In each rotor motor of a drone, one shaft joins the turning bell to two ball bearings and also centres the propeller. The motor hangs upside down in the open and gets wet.

Heights are in mm above the bell's lower face:
- Bell: bore of 7.975, from 0 to 9, to sit tight.
- Bearings: 8 bore, 5 wide, at 9 to 14 and 23 to 28, to be pushed on by hand.
- Above the upper bearing, a wave washer 0.5 high when fitted preloads both with 10 N. A 10 mm washer must be held down over it, and this also keeps the rotor from dropping out.
- Propeller hub: it lies against the lower face and has a centring hole of 11.02, 2 deep. It must run true with the bearings.
- Speed 5,000 rpm.
- 80,000 a year.

The propeller's centring and the bearings' seats must share one axis, so both belong on one piece. That asks for an 8 mm shank with an 11 mm head. Turned from 11 mm bar, the shank would lose almost half its metal as chips. At 80,000 a year it is cheaper to upset the head on 8.2 mm stainless wire, which leaves the shank about 0.2 mm to grind off, then grind shank and head together.

The head is 2 mm thick and fills the hub's centring hole with 0.02 mm to spare; its edge is rounded by 0.5 mm to lead the hub on. The shank is ground to 7.986 to 7.991 mm. The bearings set that size: their bores measure 7.992 to 8.000 mm, so a shank of 8.00 mm could be up to 0.008 mm too large to push them on by hand, while this one has 0.001 to 0.014 mm of play. It is still 0.011 to 0.016 mm larger than the bell's bore and holds by that press fit.

It ends 28.5 mm above the bell's face, just 0.5 mm past the upper bearing. A washer screwed against this end therefore sets the wave washer's height by itself, if the head lies flat on the bell. Heading and grinding leave a radius where the shank meets the head, and the bell's bore has no chamfer to clear it. A radius of 0.3 mm could hold the head off by as much and squeeze the wave washer from 0.5 to 0.2 mm. Before grinding, a groove 1 mm wide and 0.3 mm deep is therefore turned in the shank, right against the head. Its corner radius of at most 0.2 mm stays inside the bell's bore, so the head lies flat. The groove leaves 8 of the 9 mm of press fit. The end has an M3 thread 7 mm deep and a small chamfer for the bearings. Grade 304 takes heading and resists rain.

The part in build123d (millimetres):

```python
"""Motor shaft. z points up; z = 0 lies 35 mm above the bell's lower face."""

from math import hypot
from build123d import *

END_THREAD = 7
BEARING_688, BEARING_Z = (8, 16, 5), (-12, -26)
BELL_Z = -35
SHAFT_D = 7.9885  # ground to 7.986 to 7.991: a push fit in the bearings, a press fit in the bell
SHAFT_HEAD = (11, 2)
HEAD_GROOVE = (1, 0.3, 0.2)  # width, depth and largest corner radius; lets the head lie flat on the bell
WAVE_GAP = 0.5


def face_of(sketch):
    if len(sketch) == 1:
        return Face(Wire.make_circle(sketch[0][2], Plane((*sketch[0][:2], 0))))
    face = Face(Wire.make_polygon([p[:2] for p in sketch]))
    for x, y, *r in sketch:
        if r and r[0]:
            face = face.fillet_2d(r[0], [min(face.vertices(), key=lambda v: hypot(v.X - x, v.Y - y))])
    return face


def round_piece(profile):
    with BuildPart() as piece:
        revolve(Plane.XZ * face_of(profile), Axis.Z)
    return piece.part


def tapped_end(face, inward):
    """Profile of an M3 hole in the end of a pin."""
    return [(r, face + inward * depth) for r, depth in ((1.5, 0), (1.5, END_THREAD), (1.25, END_THREAD), (1.25, END_THREAD + 2), (0, END_THREAD + 2.7))]


BEARING_STOP = BEARING_Z[0] + BEARING_688[2]
SHAFT_TOP = BEARING_STOP + WAVE_GAP

r, top, (head, t) = SHAFT_D / 2, SHAFT_TOP, SHAFT_HEAD
width, depth, corner = HEAD_GROOVE
groove = [(r - depth, BELL_Z, corner), (r - depth, BELL_Z + width, corner), (r, BELL_Z + width)]
outside = [(0, BELL_Z - t), (head / 2, BELL_Z - t, 0.5), (head / 2, BELL_Z), *groove, (r, top - 0.4), (r - 0.3, top)]

result = round_piece([*outside, *tapped_end(top, -1)])
```
